The turret of a toy tank tilts on a fixed base that stands inside it on the deck. Datum: the deck's top, under the tilt axis, on the middle plane; x to the rear, z up.

1. The turret has two stub axles of 8 mm at z = 23, pointing inwards. They cover 31 to 34.2 mm from the middle on each side, where shoulders begin.
2. The turret tilts 15 degrees. The front edge of its rear floor then stands at x = -0.4 on the middle plane and slants forward to -0.54 at 6 mm to each side, between z = 3.4 and 4.7. Just beyond that, the base must stop it.
3. A child lifting the muzzle puts about 150 N rearwards on the axles and 150 N forwards on the stop.
4. A launcher fills the middle, out to 25 mm each side, above z = 6.
5. A cable collar, 7.6 by 9 mm, rises from the deck at x = -10.1, 22.9 mm to the left.
6. The deck can be reached from below.

Need: 100,000 a year.

Two cheeks carry the axles, and a low channel joins them under the launcher. As one ABS moulding, it keeps both bores in line without any fitting.

The cheeks are 3.2 mm thick at the foot and about 2.7 mm at the bores, which are 8.25 mm for the 8 mm axles. They lean back from a foot that runs from x = -16.8 to -3.3. The channel is 1.5 mm thick with rims 4.4 mm high, below the launcher, and has a hole for the cable collar.

Three ribs, 2 mm wide and 4.3 mm high, reach back to x = -0.7 and meet the floor's edge end on, the outer two first, so the 150 N runs along them.

Two screws from below enter bosses merged with the cheeks, at x = -6.5. This is the weak spot. The load tips the base about the cheeks' rear edge, 3.2 mm behind the screws: 150 × 19 / (2 × 3.2) gives roughly 450 N each. That needs a pull test.

The model, in CadQuery:

```python
"""Turret base. Two cheeks on a channel that is screwed to the deck.
X runs to the rear, y to the right, z up. The origin lies 116.3 ahead of the brief's datum and 85 below it."""

import math
import cadquery as cq

SIDES = (1, -1)
WALL = 1.5
THIN_WALL = 1.3
DRAFT = 1
LEAST_DRAFT = 0.6
PLAY = 0.2  # running clearance between mouldings
LEAD_IN = 0.3
SCREW = dict(pilot=2.05, boss=5.4)  # tapping screw 2.6 x 8
DECK_Z = 85
DECK_WIRE_HOLE, DECK_WIRE_SIZE = (106.2, -22.9), (5, 6.4)  # the opening inside the cable collar, whose wall is THIN_WALL
PIVOT = (116.3, 108)
TRUNNION_D = 8
CHEEK_Y = (31, 34)
BASE_X = (99.5, 113)
BASE_SCREW = (109.8, 31.3)
HEEL_STOP_X, HEEL_STOPS = 115.6, (-6, 0, 6)  # ribs of the base that the raised turret's floor meets

deck = cq.Workplane("XY", origin=(0, 0, DECK_Z))
screws = [(BASE_SCREW[0], side * BASE_SCREW[1]) for side in SIDES]

x, z = PIVOT
cheek = (
    cq.Workplane("XZ")
    .polyline([
        (BASE_X[0], DECK_Z),
        (BASE_X[1], DECK_Z),
        (BASE_X[1] + 0.5, 93),
        (x + 7, z - 4),
        (x + 6.5, z + 7),
        (x - 7, z + 7),
        (BASE_X[0] + 0.5, 96),
    ])
    .close()
    .extrude(50, both=True)
    .faces(">Z").edges(">X").fillet(6)
    .faces(">Z").edges("<X").fillet(5)
)

base = deck.center(sum(BASE_X) / 2, 0).rect(BASE_X[1] - BASE_X[0], 2 * CHEEK_Y[1]).extrude(WALL)

cheek_y0 = CHEEK_Y[0] - 0.2
for side in SIDES:
    slab = (
        deck.center(110, side * (cheek_y0 + CHEEK_Y[1]) / 2)
        .rect(40, CHEEK_Y[1] - cheek_y0)
        .extrude(120 - DECK_Z, taper=LEAST_DRAFT)
    )
    base = base.union(slab.intersect(cheek))

for rim in (BASE_X[0] + 0.1, BASE_X[1] - 1.3):
    base = base.union(
        deck.center(rim + 0.6, 0).rect(1.2, 2 * (CHEEK_Y[0] + 1)).extrude(4.4, taper=LEAST_DRAFT)
    )

heel_x0 = BASE_X[1] - 0.7
for y in HEEL_STOPS:
    base = base.union(
        deck.center((heel_x0 + HEEL_STOP_X) / 2, y).rect(HEEL_STOP_X - heel_x0, 2).extrude(4.3, taper=LEAST_DRAFT)
    )

boss_h = 8.5
boss_root = SCREW["boss"] / 2 + boss_h * math.tan(math.radians(DRAFT))
for screw in screws:
    base = base.union(deck.center(*screw).circle(boss_root).extrude(boss_h, taper=DRAFT))

# a deep pilot hole is 0.08 wider at its mouth and tapers, so that its pin draws
pilot_h = 7.5
pilot_mouth = (SCREW["pilot"] + 0.08) / 2
pilot_end = pilot_mouth - pilot_h * math.tan(math.radians(0.75))
for screw in screws:
    pilot = (
        cq.Workplane("XZ", origin=(*screw, DECK_Z))
        .polyline([
            (0, 0),
            (pilot_mouth + LEAD_IN, 0),
            (pilot_mouth, LEAD_IN),
            (pilot_end, pilot_h),
            (0, pilot_h),
        ])
        .close()
        .revolve(360, (0, 0, 0), (0, 1, 0))
    )
    base = base.cut(pilot)

collar = THIN_WALL + 0.15
base = base.cut(
    deck.center(*DECK_WIRE_HOLE)
    .rect(DECK_WIRE_SIZE[0] + 2 * collar, DECK_WIRE_SIZE[1] + 2 * collar)
    .extrude(WALL)
    .edges("|Z").fillet(0.8 + collar)
)

base = base.cut(
    cq.Workplane("XZ").center(*PIVOT).circle((TRUNNION_D + PLAY + 0.05) / 2).extrude(50, both=True)
)

result = base
```
